Twelve pens stand in a plotter's rack. Another bar carries their weight; this one steadies their barrels higher up while a gripper brings and takes them from the front.

Datum: the bar's left end, its back face and its underside.

- Pens: 8 mm barrels, centres from 17.5 mm at a pitch of 21.7 mm, 16.5 mm in front of the back.
- Two uprights stand behind it, 270 mm apart from 7.5 mm. Each has an M3 screw 7 mm up and a tapered key 11 x 4 x 2 mm at 13.5 mm.
- A foam strip 285 x 14 x 2 mm lies flush on top along the front. Its 8.6 mm seats leave the barrels free, and its lips, 7.4 mm apart, keep them from leaning out.
- The gripper rises to 9 mm above the underside, and reaches to 9.5 mm from the back with a pen in its place, or 7.4 mm at the end of its travel.
- Sideways load is under 1 N a pen.
- Machines take work up to 250 x 210 mm. 25 a year.

The gripper has to pass under the part that guides the pens. That makes the section an angle with its flange on top: a back 17 mm high and 5 mm thick, and a flange 22 mm deep whose underside is 12 mm up, 3 mm over the gripper.

Twelve notches of 8.8 mm leave 0.4 mm on each side of a barrel, and their mouths are rounded at R3 to lead it in. A rebate 2 mm deep takes the foam, which leaves 3 mm of flange below it. That is enough for loads under 1 N.

Thread inserts go in from the back. The sockets for the keys are 0.4 mm deeper than the keys, so the screws draw the tapers home without play.

PLA is printed with the bar on its back and the notches up. At 285 mm it is too long for the bed's side, so it is turned 38 degrees and lies from corner to corner.

The part in CadQuery (millimetres):

```python
"""Upper bar. The pens pass its notches freely; the liner lies flush in a rebate of its top."""

import cadquery as cq

INSERT_WALL = 0.5
LEAD_IN = 0.4
RACK_L = 285
RACK_T = 5
RACK_H = 17
RACK_DEPTH = 22
PLACES, PLACE_PITCH, PLACE_1, PLACE_Y = 12, 21.7, 17.5, 16.5
PEN_SLOT = 8.8
LIP_R = 3
LINER_W = 14
LINER_T = 2
UPRIGHT_W = 15
RACK_SCREW_Z = 7
KEY_L, KEY_W, KEY_H, KEY_Z, KEY_DRAFT = 11, 4, 2, 13.5, 0.3  # wedge keys, which the screws draw home without play
RACK_SCREW_X = (UPRIGHT_W / 2, RACK_L - UPRIGHT_W / 2)
BED_ANGLE = 38  # a bar fits the printer's bed only from corner to corner

# slots centred on the front edge, so that they run out through it
NOTCHES = [(PLACE_1 + k * PLACE_PITCH, -RACK_DEPTH) for k in range(PLACES)]


def rack_key(x, z, play=0):
    """A wedge key on y = 0 at x and z, or with play at its ends and tip the socket for it."""
    high = KEY_H + play
    return (
        cq.Workplane("YZ", origin=(x, 0, 0))
        .polyline([
            (0, z - KEY_W / 2),
            (0, z + KEY_W / 2),
            (-high, z + KEY_W / 2 - high * KEY_DRAFT),
            (-high, z - KEY_W / 2 + high * KEY_DRAFT),
        ])
        .close()
        .extrude((KEY_L + play) / 2, both=True)
    )


def rack_bar_section():
    """An angle along x with its back on y = 0, and the holes for the uprights."""
    bar = (
        cq.Workplane("YZ")
        .polyline([
            (0, 0),
            (0, RACK_H),
            (-RACK_DEPTH, RACK_H),
            (-RACK_DEPTH, RACK_H - RACK_T),
            (-RACK_T, RACK_H - RACK_T),
            (-RACK_T, 0),
        ])
        .close()
        .extrude(RACK_L)
    )
    bores = (
        cq.Workplane("XZ")
        .pushPoints([(x, RACK_SCREW_Z) for x in RACK_SCREW_X])
        .circle((3 + 2 * INSERT_WALL) / 2)
        .extrude(RACK_T)
    )
    bar = bar.cut(bores)
    for x in RACK_SCREW_X:
        bar = bar.cut(rack_key(x, KEY_Z, LEAD_IN))
    return bar


def across_bed(bar):
    """The bar as it is printed: turned about y into the bed's diagonal."""
    return bar.rotate((0, 0, 0), (0, 1, 0), BED_ANGLE)


rebate = cq.Workplane("XY", origin=(0, -RACK_DEPTH, RACK_H - LINER_T)).box(
    RACK_L, LINER_W, LINER_T, centered=False
)
notches = (
    cq.Workplane("XY", origin=(0, 0, RACK_H))
    .pushPoints(NOTCHES)
    .slot2D(2 * (RACK_DEPTH - PLACE_Y) + PEN_SLOT, PEN_SLOT, 90)
    .extrude(-RACK_T)
)
part = (
    rack_bar_section()
    .cut(rebate)
    .cut(notches)
    .edges("|Z")
    .edges("<Y")
    .edges("not(<X or >X)")
    .fillet(LIP_R)
)

result = across_bed(part)
```
